- Job: steadies the height slider in the waist arm of a walking brace by pressing on its flank. A separate latch carries the weight.
- Datum: the slider's flank, square to the screw's axis.
- A trapped M4 nut lies 3.6 to 6.8 mm from the flank.
- The arm's outer wall has a 4.5 mm hole; its outer face is 19.4 mm from the flank on the axis, and slopes 12° further out toward the wearer.
- A strap on the wearer lies 12 mm to one side of the axis; a leg link swings in a plane 10.1 mm to the other.
- Turned by bare fingers, about 0.1 N m; two turns must free the slider, and it may be taken out fully.
- Indoors, handled daily, wiped clean.
- 1,000 a year.

Fingers give 0.1 N m, so an M4 thread pushes with about 0.1 / (0.2 × 0.004) = 125 N, enough to stop a rattle. I turn the screw from stainless 303 bar, which needs no coating where hands wear it.

The thread runs 10 mm from the tip. The nut ends at 6.8 mm, so 3.2 mm remains for screwing further in. The plain shank brings the length under the collar to 22 mm. With the tip on the flank, the collar then stands at least 1.5 mm clear of the arm, and all the push reaches the slider instead of the wall.

The head is 13 mm across: its 6.5 mm radius clears the strap at 12 mm and the link at 10.1 mm. A 6 mm neck, 4.5 mm long, separates it from the 10 mm collar. The tip is chamfered to find the nut.

CAD program (FreeCAD, mm):

```python
"""Thumb screw."""

import FreeCAD as App
import Part
from FreeCAD import Vector

THUMB_HEAD, THUMB_COLLAR, THUMB_NECK, THUMB_SHANK = (13, 3), (10, 2), (6, 4.5), 22  # (diameter, length)


def half_section(points):
    """A turned piece's section through (diameter, z) points, to revolve about Z."""
    corners = [Vector(d / 2, 0, z) for d, z in points]
    return Part.Face(Part.makePolygon(corners + corners[:1]))


THUMB_STEPS = [THUMB_SHANK, THUMB_SHANK + THUMB_COLLAR[1], THUMB_SHANK + THUMB_COLLAR[1] + THUMB_NECK[1], THUMB_SHANK + THUMB_COLLAR[1] + THUMB_NECK[1] + THUMB_HEAD[1]]
THUMB_SECTION = [(3, 0), (4, 0.5), (4, THUMB_STEPS[0]), (THUMB_COLLAR[0], THUMB_STEPS[0]), (THUMB_COLLAR[0], THUMB_STEPS[1]), (THUMB_NECK[0], THUMB_STEPS[1]),
                 (THUMB_NECK[0], THUMB_STEPS[2]), (THUMB_HEAD[0], THUMB_STEPS[2]), (THUMB_HEAD[0], THUMB_STEPS[3])]


def make_thumb_screw():
    section = half_section([(0, 0), *THUMB_SECTION, (0, THUMB_STEPS[3])])
    return section.revolve(Vector(0, 0, 0), Vector(0, 0, 1), 360)


result = make_thumb_screw()
Part.show(result)
```
